A robot's radio antenna stands beside its mast, and this part holds it and shelters the cable joint at its foot. Datum: the cable hole in the mast's flat side wall; x along the wall, y up, z outward.

- Wall: 2 mm sheet with a 16 mm cable hole at the datum. Two M4 screws come from inside at y = ±27.
- Antenna: upright, axis at z = 24, on an M8 stud 13 mm long. Its round base is 24 mm across and sits 34 mm above the datum. The whip rises 204 mm.
- A 3 mm coaxial cable turns from the stud into the wall.
- A 2 mm lid closes the outer side, with M3 screws at x = ±20, y = ±29.
- Someone may push the whip's tip with 20 N.
- Rain and sun; 200 a year.

An M8 stud with a 200 mm lever needs real thread depth, which folded sheet can't give. At 200 a year, milling from 6061 bar is the direct way.

The block is 50 x 68 x 36 mm. With the antenna's axis 24 mm out, its 24 mm base covers 12 to 36 mm, so the whole base rests on the top face. A 42 x 42 mm pocket goes right through from wall to lid. This leaves 13 mm above and below: enough for the full M8 stud at the top, and for the M4 and M3 threads at both ends. The sides need only 4 mm.

A 20 N push outward at the tip turns the box about its lower edge, 272 mm below. The upper M4 screw, 61 mm from that edge, then holds about 90 N. The lid has no gasket, so the box sheds rain but isn't sealed. Water that seeps in drains through a 5 mm hole straight down through the lower wall at x = 0, z = 24, where it clears the M4 and M3 threads. Without this hole, the water would have no way out but the seams at the lid and the wall, as the pocket's floor lies 13 mm below the edge of the cable hole.

The part in build123d (millimetres):

```python
"""Antenna box."""

import math
from build123d import *

THIN = 2
PITCH = {2: 0.4, 3: 0.5, 4: 0.7, 5: 0.8, 6: 1, 8: 1.25, 12: 1}  # ISO coarse; M12 is fine
ANTENNA_BOX = (50, 68, 36)
ANTENNA_OUT = 24
ANTENNA_LID_HOLES = [(a * 20, b * 29) for a in (-1, 1) for b in (-1, 1)]
ANTENNA_PITCH = 54
DOWN = (0, 0, -1)
HANGING = (Align.CENTER, Align.CENTER, Align.MAX)


def facing(point, way, x=None):
    """A place on a face, whose z points out of it."""
    return Plane(origin=point, x_dir=x, z_dir=way).location


def broken(profile):
    """(diameter, z) points of a turned profile, in which a third number is a chamfer."""
    points = []
    for k, (d, z, *edge) in enumerate(profile):
        if not edge:
            points.append((d, z))
            continue
        for other in (profile[k - 1], profile[(k + 1) % len(profile)]):
            run = math.hypot((other[0] - d) / 2, other[1] - z)
            points.append((d + (other[0] - d) * edge[0] / run, z + (other[1] - z) * edge[0] / run))
    return points


def section(profile):
    """The half section of a turned piece, to revolve about z."""
    with BuildSketch(Plane.XZ) as half:
        Polygon(*[(d / 2, z) for d, z in broken(profile)], align=None)
    return half.sketch


def drill(places, d, depth):
    with Locations(*places):
        Cylinder(d / 2, depth, align=HANGING, mode=Mode.SUBTRACT)


def cut_at(places, profile):
    tool = Solid.revolve(section(profile).face(), 360, Axis.Z)
    add([at * tool for at in places], mode=Mode.SUBTRACT)


def tap(places, m, depth):
    """Blind threads, over three more pitches of tapping drill and its point."""
    core, deep = m - PITCH[m], depth + 3 * PITCH[m]
    cut_at(places, [(0, 0.5), (m, 0.5), (m, -depth), (core, -depth), (core, -deep), (0, -deep - 0.3 * core)])


ANTENNA = facing((0, ANTENNA_BOX[1] / 2, ANTENNA_OUT), (0, 1, 0))
ANTENNA_DRAIN = facing((0, -ANTENNA_BOX[1] / 2, ANTENNA_OUT), (0, -1, 0))
ANTENNA_SCREWS = [facing((0, s * ANTENNA_PITCH / 2, -THIN), DOWN) for s in (-1, 1)]

with BuildPart() as box:
    with BuildSketch():
        RectangleRounded(*ANTENNA_BOX[:2], 3)
    extrude(amount=ANTENNA_BOX[2])
    with BuildSketch():
        RectangleRounded(ANTENNA_BOX[0] - 8, ANTENNA_BOX[1] - 26, 7)
    extrude(amount=ANTENNA_BOX[2], mode=Mode.SUBTRACT)
    tap([Pos(x, y, ANTENNA_BOX[2]) for x, y in ANTENNA_LID_HOLES], 3, 7.5)
    tap([at * Pos(0, 0, -THIN) for at in ANTENNA_SCREWS], 4, 9)
    drill([ANTENNA], 8, 14)
    drill([ANTENNA_DRAIN], 5, 14)  # lets out the water that seeps past the lid

result = box.part
```
